- Top cover of a hinged instrument lid; hides its mechanism.
- Datum, lid shut: x from the centre plane, y from the middle of the sample block (rear positive; the deck's own middle is at y 12.5), z from the deck's top.
- Lower shell: opening 153 wide, front edge at y -71.3, both at z 1.5; it widens upwards by 1 degree a side, to 153.4 at z 14. Its side walls are 2 thick, with free lower edges at z 14. Four lugs, 9 long, reach in from them to x ±63.6 at y ±61, z 14 to 16.5. The lid's floor has its top at z 4.
- Knob: 41.5 across, axis at x 0, z 51, face at y -70. Four settings 60 degrees apart, from left over the top to right, must be readable. A set screw holds it; it draws off forwards.
- Inside: steel frame 145 wide up to z 31; turning cams to z 79; a cable loop to about z 83.
- Hinge: axis at y 76, z 15; fixed uprights, 12 wide, at x ±56 pass through the cap's rear as the lid opens.
- Open at 95 degrees, the lid rests on two rubber bumpers at x ±50, 59 behind the axis, with their tops 10 below it.
- Must come off for service. Ethanol wipes.
- 1,500 a year.

The cap is a deep shell in PC-ABS V0, moulded with 2.5 mm walls and 1 degree of draft. It is 152.5 mm wide and rises to z 90.5, which leaves 5 mm over the cable loop.

The bumpers decide the back. It is a plane 10 mm from the hinge's axis, leaning 5 degrees, so that at 95 degrees it lies level on both.

For service it snaps on without screws, but the knob stands in its front wall and must be drawn off before the cap can lift. Four barbs, 14 mm long, stand out 1.5 mm and catch under the lower shell's side walls; ramps below them let the cap push in. Four lands above the barbs leave about 0.2 mm a side and centre it.

The knob's hole is 43 mm, about 0.8 mm clear all round. Four ticks, 0.6 mm wide and 0.3 mm deep, mark the settings. Hole and ticks face forwards, so one slide in the mould forms them together. The rear edge is cut away for the hinge's uprights, and four notches in the side walls pass the lower shell's lugs.

The model, in CadQuery:

```python
"""Lid cap."""

from math import copysign, cos, hypot, radians, sin, tan
import cadquery as cq

WIDTH = 260
DEPTH = 410
LID_Z, LID_WALL, LID_OPEN = 1.5, 2.5, 95
HINGE_Y = 76
HINGE_Z = 15
HINGE_X = 59
HINGE_BACK = 10
CAP_W, CAP_Y, CAP_Z, CAP_TOP, CAP_CHAMFER, BARB_Y = 152.5, -71, 4, 90.5, 12, 25
STEEL = 2
FOOT_Z = 12
FOOT_TOP = FOOT_Z + STEEL
LUGS = [(x, y) for x in (-67.5, 67.5) for y in (-61, 61)]
KNOB_Z = 51
KNOB_Y = -70
KNOB_D = 41.5
CAM_FLATS = [8, 12, 19, 27.5]  # the cams' flats, one for each setting of the knob; only their number counts here
KNOB_STEP, TICK_R, TICK_L, TICK_W, TICK_D = 60, 23.5, 14, 0.6, 0.3


def lean(height, angle):
    return abs(height) * tan(radians(angle))


def rib(points, length, width, root, end, draft=0.5):
    """A drafted rib or pocket along z at each point, length x width at its free end."""
    more = lean(end - root, draft)
    solid = (
        cq.Workplane(origin=(0, 0, root))
        .rect(length + 2 * more, width + 2 * more)
        .workplane(offset=end - root)
        .rect(length, width)
        .loft(ruled=True)
        .val()
    )
    return cq.Workplane().pushPoints(points).eachpoint(lambda loc: solid.moved(loc))


def hull(profile, width, rim, draft, r, inset=0):
    """A cover's rounded body from its side profile, or with inset the room inside it."""
    side = cq.Workplane("YZ").polyline(profile).close()
    if inset:
        side = side.offset2D(-inset, "intersection")
    half = width / 2 - inset
    front = (
        cq.Workplane("XZ")
        .polyline([
            (-half - lean(50, draft), rim - 50),
            (half + lean(50, draft), rim - 50),
            (half - lean(200, draft), rim + 200),
            (-half + lean(200, draft), rim + 200),
        ])
        .close()
        .extrude(2 * DEPTH, both=True)
    )
    above = cq.Workplane(origin=(0, 0, rim)).box(2 * DEPTH, 2 * DEPTH, 2 * DEPTH, centered=(True, True, False))
    return side.extrude(width, both=True).intersect(front).edges("not <Z").fillet(r - inset).intersect(above)


def lid_back(z):
    """The lid's back leans so that it lies level on the bumpers when open."""
    slant = tan(radians(LID_OPEN - 90))
    return HINGE_Y + HINGE_BACK * hypot(1, slant) - (z - HINGE_Z) * slant, z


def swing_room():
    return (
        cq.Workplane("YZ")
        .polyline([(HINGE_Y + 4.5, LID_Z), (HINGE_Y + 10.5, 9), (DEPTH, 9), (DEPTH, LID_Z)])
        .close()
        .extrude(WIDTH, both=True)
    )


def cap_hull(inset=0):
    crease = CAP_Y + lean(CAP_TOP - CAP_CHAMFER - CAP_Z, 1)
    side = [(CAP_Y - lean(20, 1), CAP_Z - 20), lid_back(CAP_Z - 20), lid_back(CAP_TOP), (crease + CAP_CHAMFER, CAP_TOP), (crease, CAP_TOP - CAP_CHAMFER)]
    return hull(side, CAP_W, CAP_Z, 1, 3.5, inset)


def cap_room():
    return (
        cap_hull(LID_WALL)
        .union(swing_room())
        .union(rib([(0, HINGE_Y + 8)], 2 * HINGE_X + 12, 16, CAP_Z, HINGE_Z + 9, 3))
        .union(rib([(x * 1.1, y) for x, y in LUGS], 10, 9.4, CAP_Z, FOOT_TOP + LID_WALL + 0.2, 3))
    )


def knob_hole():
    r, root, end = (KNOB_D + 1.5) / 2, -140, KNOB_Y + 5
    return (
        cq.Workplane(origin=(0, 0, KNOB_Z))
        .polyline([(0, root), (r + lean(end - root, 1), root), (r, end), (0, end)])
        .close()
        .revolve(360, (0, 0, 0), (0, 1, 0))
    )


def barb_points(x):
    return [(s * x, y) for s in (-1, 1) for y in (-BARB_Y, BARB_Y)]


def barb_ramp(s):
    return (
        cq.Workplane("XZ")
        .polyline([(s * (CAP_W / 2 + x), z) for x, z in ((0.1, CAP_Z), (3, CAP_Z), (3, FOOT_Z), (1.4, FOOT_Z))])
        .close()
        .extrude(DEPTH, both=True)
    )


def ticks():
    marks = cq.Sketch()
    for angle in range(0, len(CAM_FLATS) * KNOB_STEP, KNOB_STEP):
        x, y = TICK_R * cos(radians(angle)), TICK_R * sin(radians(angle))
        marks = marks.push([(x / 2, y / 2)]).slot(TICK_R, TICK_W, angle).reset()
        marks = marks.push([(x + copysign(TICK_L / 2, x), y)]).slot(TICK_L, TICK_W).reset()
    face = cq.Plane((0, CAP_Y + lean(KNOB_Z - CAP_Z, 1), KNOB_Z), (1, 0, 0), (0, -1, lean(1, 1)))
    return cq.Workplane(face).placeSketch(marks.clean()).extrude(-TICK_D)


result = (
    cap_hull()
    .union(rib(barb_points(CAP_W / 2 - 0.5), 3.6, 14, CAP_Z, FOOT_TOP - 0.2))  # barbs that snap under the lower shell's side walls
    .union(rib(barb_points(CAP_W / 2 - 1), 2.5, 10, FOOT_Z, FOOT_TOP + 4))  # lands that centre the cap
    .cut(barb_ramp(-1))
    .cut(barb_ramp(1))
    .cut(cap_room())
    .cut(knob_hole())
    .cut(ticks())  # a tick for each setting of the knob
)
```
